One long pin joins the two cast halves of a lamp's elbow. It is fixed in the upper half, turns in the lower, and keeps them in line. Distances are from the seat of its head.

- A washer, 18 mm across and 0.8 thick, lies under the head.
- The castings follow, from 0.8 to 30.4, with 9.0 mm bores.
- Next is a washer 0.8 thick that must turn with the pin (hole 9.16 across, flats 7.75 apart), then springs and a washer.
- A retainer with an M4 shank 6 long bears at 33.2, pulls with 214 N and must not bottom on the pin.
- The pin must be held from its head end while the retainer is tightened.
- Above the seat there is room 4.4 high and 18 across.
- Worst bending, midway between the castings: 3.8 N m.
- 5,000 a year.

The pin is turned from free-cutting steel bar, with the thread, flats and key socket added.

The bores set the journal at 8.96 mm, with 0.04 left for bonding above and running below. It is solid midway, where bending is worst: 3,800 N mm / 71 mm³ = 54 MPa. For that reason the M4 thread is blind, 9 mm deep, and the socket at the other end is only 4 mm deep.

The pin is 32.8 mm long and ends 0.4 short of the retainer, which can thus take up the scatter of two castings and still load the springs. Flats 7.6 mm apart over the last 2.9 mm key the washer. The head is 13 mm across and 2 high, well within its room, with a 4 mm hexagon for the key that holds it.

CAD program (CadQuery, mm):

```python
"""Elbow pin. Its flange lies under z = 0; it is bonded in the upper knuckle and runs in the lower, and the retainer goes into the far end."""

from math import cos, radians, tan
import cadquery as cq

RUN = 0.04  # under a reamed or ground bore, for running and for bonding
PIN_D, PIN_THREAD, PIN_PITCH, PIN_SINK = 9, 4, 0.7, 0.9  # PIN_SINK: a countersink that clears the run-out of the screw's thread
WASHER_T = 0.8
PIN_AF = 7.6
RETAINER_D = 13
RETAINER_T = 2
KNUCKLE_H = 21
KNUCKLE_GAP = 1
ELBOW_CAP_H = 6.7
ELBOW_FLOOR = KNUCKLE_GAP / 2 + KNUCKLE_H - ELBOW_CAP_H  # from the middle plane
ELBOW_SPRING = (18, 9.2, 0.45, 0.6)  # two soft DIN 2093 disc springs, bore to bore, whose force hardly changes with wear
ELBOW_STACK = 2 * WASHER_T + 2 * ELBOW_SPRING[3]
ELBOW_PIN_L = WASHER_T + 2 * ELBOW_FLOOR + ELBOW_STACK - 0.4  # it ends short of the retainer, which takes up the castings' scatter
ELBOW_FLAT_L = ELBOW_STACK + 0.1
ELBOW_THREAD_L, ELBOW_KEY, ELBOW_SOCKET = 9, 4, 4  # a key holds the pin while the retainer is tightened


def slope(degrees):
    return tan(radians(degrees))


def turn(*corners):
    """Revolves the outline (r, z) about Z."""
    return cq.Workplane("XZ").polyline(corners).close().revolve(360, (0, 0), (0, 1))


def flats(across, top, length):
    """Two blocks that cut flats across Y on the end of a round."""
    return (
        cq.Workplane("XY", origin=(0, 0, top - length))
        .pushPoints([(0, 0.75 * across), (0, -0.75 * across)])
        .rect(2 * across, across / 2)
        .extrude(length)
    )


def thread_mouth(z, inward, sink=PIN_SINK):
    return (PIN_THREAD / 2 + sink, z), (PIN_THREAD / 2, z + inward * sink)


journal, drill = (PIN_D - RUN) / 2, (PIN_THREAD - PIN_PITCH) / 2
floor = ELBOW_PIN_L - ELBOW_THREAD_L
pin = turn(
    (0, -RETAINER_T), (RETAINER_D / 2, -RETAINER_T), (RETAINER_D / 2, 0), (journal, 0), (journal, ELBOW_PIN_L - 0.3), (journal - 0.3, ELBOW_PIN_L),
    *thread_mouth(ELBOW_PIN_L, -1), (PIN_THREAD / 2, floor), (drill, floor), (drill, floor - 2), (0, floor - 2 - drill / slope(59)),
)
pin = pin.cut(flats(PIN_AF, ELBOW_PIN_L, ELBOW_FLAT_L))

bottom = ELBOW_SOCKET + 1 - RETAINER_T
pin = pin.cut(turn((0, -RETAINER_T), (ELBOW_KEY / 2, -RETAINER_T), (ELBOW_KEY / 2, bottom), (0, bottom + ELBOW_KEY / 2 / slope(59))))
socket = (
    cq.Workplane("XY", origin=(0, 0, -RETAINER_T))
    .polygon(6, (ELBOW_KEY + 2 * 0.03) / cos(radians(30)))
    .extrude(ELBOW_SOCKET)
)

result = pin.cut(socket)
```
